- Pivot between a gauge's sensing tube and its link. The link must come off again for service.
- Datum: upper face of the lug that carries the pivot.
- Lug: 0.4 mm thick with a 1.1 mm hole, open underneath. The pivot is fixed in it for good before the lug is soldered to the tube.
- Link: 0.5 mm thick, with a 1.9 mm reamed eye. It drops on from above and needs about 0.05 mm of play on the diameter and 0.3 mm endways.
- Retainer: a bought DIN 6799 1.5 clip, 0.4 mm thick, pushed on from the side.
- Height free above the lug: 3.5 mm.
- Load 0.03 N; the link turns by under 5 degrees, dry, 25,000 times.
- Quantity: 100,000 a year.

The pivot is permanent at one end and releasable at the other. I cold head it in brass C260 as a post. A 1 mm shank passes through the lug and is riveted to 1.6 mm underneath.

Above the lug, a shoulder 1.85 mm in diameter gives the link's eye its 0.05 mm of play. It is 0.8 mm high, which leaves the 0.5 mm link 0.3 mm endways.

The clip sits in a groove 1.5 mm in diameter and 0.45 mm wide, with a 0.8 mm land above it. The post is 0.15 mm thinner than the clip's standard least shaft. The groove is then only 0.175 mm deep and can be rolled, which saves a turning operation. The clip has less edge to bear on, but the link hardly loads it.

The part in build123d (millimetres):

```python
"""Tip rivet. A grooved post, set in the lug before that is soldered on; the link drops over it and a clip keeps it there."""

from build123d import *

TIP_T = 0.4
LINK_T = 0.5
LINK_HOLE = 1.9
LINK_PLAY = 0.05
LINK_END_PLAY = 0.3
SHOULDER_D, SHOULDER_L = LINK_HOLE - LINK_PLAY, LINK_T + LINK_END_PLAY
GROOVE_D = 1.5
GROOVE_W = 0.45
GROOVE_LAND = 0.8
RIVET_D = 1
RIVET_SET = 1.6
RIVET_SET_H = 0.3
UP = (Align.CENTER, Align.CENTER, Align.MIN)
POST = [(0, -TIP_T - RIVET_SET_H), (RIVET_SET, -TIP_T), (RIVET_D, 0), (SHOULDER_D, SHOULDER_L), (GROOVE_D, SHOULDER_L + GROOVE_W),
        (SHOULDER_D, SHOULDER_L + GROOVE_W + GROOVE_LAND)]
steps = POST

with BuildPart() as piece:
    for (_, start), (d, end) in zip(steps, steps[1:]):
        with Locations((0, 0, start)):
            Cylinder(d / 2, end - start, align=UP)

result = piece.part
```
